- Holds the photoelectric sensor that looks for bottles under a gripper's jaws.
- Datum: the underside of the steel apron that carries the jaws.
- The sensor weighs 80 g and is 35 mm high, with its lens at mid-height. Two through-holes for M5 screws stand 26 mm apart, and the screws enter from below.
- The light beam must run level, 67.5 mm below the apron. The jaws' screw heads reach down to 51.6 mm.
- An adjusting screw with a 15 mm head lies 57 mm to the side of the sensor holes' middle, and needs room for a spanner.
- The apron moves 150 mm and stops at each pick.
- One in each machine; damp hall.

With the lens at the middle of a 35 mm sensor, a beam at 67.5 mm puts the sensor's top 50 mm below the apron. So the part is a 50 mm spacer with a flat face at each end.

Square tube of 50 x 50 x 3 mm gives exactly that when it lies on its side. I saw off 30 mm of S235 tube, weld one wall to the apron and hang the sensor from the opposite wall. It needs no bending, and the two upright walls hold the sensor steady when the slide stops. Once welded, it is painted with the apron against the damp, inside the tube too, with the threads plugged.

Two M5 threads, 26 mm apart, go through the lower wall. Three millimetres give nearly four turns, enough for 80 g, and the screws' ends are free inside the tube. The tube reaches 25 mm to each side, which leaves about 24 mm to the adjusting screw's head.

The model, in CadQuery:

```python
"""Sensor holder. The sensor hangs from z = 0; the apron's underside, the brief's datum, lies at z = 50."""

import cadquery as cq

SENSOR_TUBE = 50
SENSOR_TUBE_L = 30
SENSOR_TUBE_T = 3
SENSOR_SCREWS = [(0, -13), (0, 13)]


def box_section(width, height, wall, radius):
    return (
        cq.Sketch()
        .rect(width, height)
        .vertices()
        .fillet(radius)
        .reset()
        .face(
            cq.Sketch()
            .rect(width - 2 * wall, height - 2 * wall)
            .vertices()
            .fillet(radius - wall)
            .reset(),
            mode="s",
        )
    )


section = box_section(SENSOR_TUBE, SENSOR_TUBE, SENSOR_TUBE_T, 2 * SENSOR_TUBE_T)
holder = (
    cq.Workplane("YZ", origin=(0, 0, SENSOR_TUBE / 2))
    .placeSketch(section)
    .extrude(SENSOR_TUBE_L / 2, both=True)
)
screw_holes = cq.Workplane("XY").pushPoints(SENSOR_SCREWS).circle(5 / 2).extrude(SENSOR_TUBE_T)

result = holder.cut(screw_holes)
```
